Where a toothed belt runs onto its pulley, it can draw in a fitter's finger. This piece guards the inside of the loop next to the pulley. One goes at each end of the loop, 600 a year. Distances run from the pulley's axis along the belt.

- The belt is 15 mm wide and runs 4.5 to 19.5 mm above a 10 mm base plate. Inside the loop, the tooth tips of its two strands are 33 mm apart.
- The pulley's flanges are 42 mm across.
- The loop's two pulleys are 505 mm apart. One of them can slide 3.25 mm either way to tension the belt.
- Gaps of 6 mm at most to belt and flanges, without touching either.
- A clamp on the belt comes as near as 107 mm.
- Two M5 screws, 16 long, come up through the base plate at 36 and 56 mm.
- It carries no load but must not work loose.

A solid filler is the simplest guard here: no cover to take off, and nothing for a finger to get behind. It is sawn from aluminium bar and drilled and tapped from below.

Width: 25, which leaves 4 mm to the belt's teeth on each side. Height: 20, just above the belt's upper edge, so the gap is filled over the belt's whole width. Length: 46, centred on the two screws. Its near end lies 23 from the axis, 2 from the flange at its middle, and its far end at 69 stays 38 clear of the belt's clamp.

The near end is flat and the flange is round, so the gap is widest at its corners, right beside the belt: 5.2. A block 40 long would leave 5 at the middle but 7.8 at the corners, and miss the 6 mm. A taut belt stretches by about 0.1%, which sets the sliding pulley 0.5 further out and makes the corner gap 5.6. To slacken the belt, that pulley can still come 2 inward.

Two screws keep it from turning into the belt. They reach 6 mm into the block. The threads are 10 deep and blind, so its top stays closed.

CAD program (build123d, mm):

```python
"""Nip block. Its origin is on the base plate, midway between its screws, 46 from the pulley's axis."""

import math
from build123d import *

UP = (0, 0, 1)
EAST = (1, 0, 0)
BACK = (0, 1, 0)
PITCH = {3: 0.5, 4: 0.7, 5: 0.8, 6: 1, 8: 1.25, 10: 1.5, 12: 1.75}  # ISO metric coarse
NIP_BLOCK = (46, 25, 20)
NIP_SCREWS = (-10, 10)


def slope(degrees):
    return math.tan(math.radians(degrees))


def at(point, way=UP, x=None):
    """A place whose z points along way."""
    x = x or (BACK if abs(way[0]) > 0.9 else Vector(EAST) - Vector(way) * way[0])
    return Plane(point, x, way).location


def block(x, y, z, mode=Mode.ADD):
    with Locations((sum(x) / 2, sum(y) / 2, sum(z) / 2)):
        Box(abs(x[1] - x[0]), abs(y[1] - y[0]), abs(z[1] - z[0]), mode=mode)


def boss(d, spots, way, length, mode=Mode.ADD):
    with Locations(*[at(spot, way) for spot in spots]):
        Cylinder(d / 2, length, align=(Align.CENTER, Align.CENTER, Align.MIN), mode=mode)


def bore(d, spots, way, depth):
    boss(d, spots, way, depth, Mode.SUBTRACT)


def cone(d, spots, way, depth):
    with Locations(*[at(spot, way) for spot in spots]):
        Cone(d / 2, 0, depth, align=(Align.CENTER, Align.CENTER, Align.MIN), mode=Mode.SUBTRACT)


def tap(d, spots, way, depth):
    """Blind thread: its core hole runs three pitches deeper and ends in the drill's point."""
    core, deep = round(d - PITCH[d] + 0.01, 1), depth + 3 * PITCH[d]
    bore(d, spots, way, depth)
    bore(core, spots, way, deep)
    cone(core, [Vector(spot) + Vector(way) * deep for spot in spots], way, core / 2 / slope(59))


long, wide, high = NIP_BLOCK
with BuildPart() as part:
    block((-long / 2, long / 2), (-wide / 2, wide / 2), (0, high))
    tap(5, [(u, 0, 0) for u in NIP_SCREWS], UP, 10)

result = part.part
```
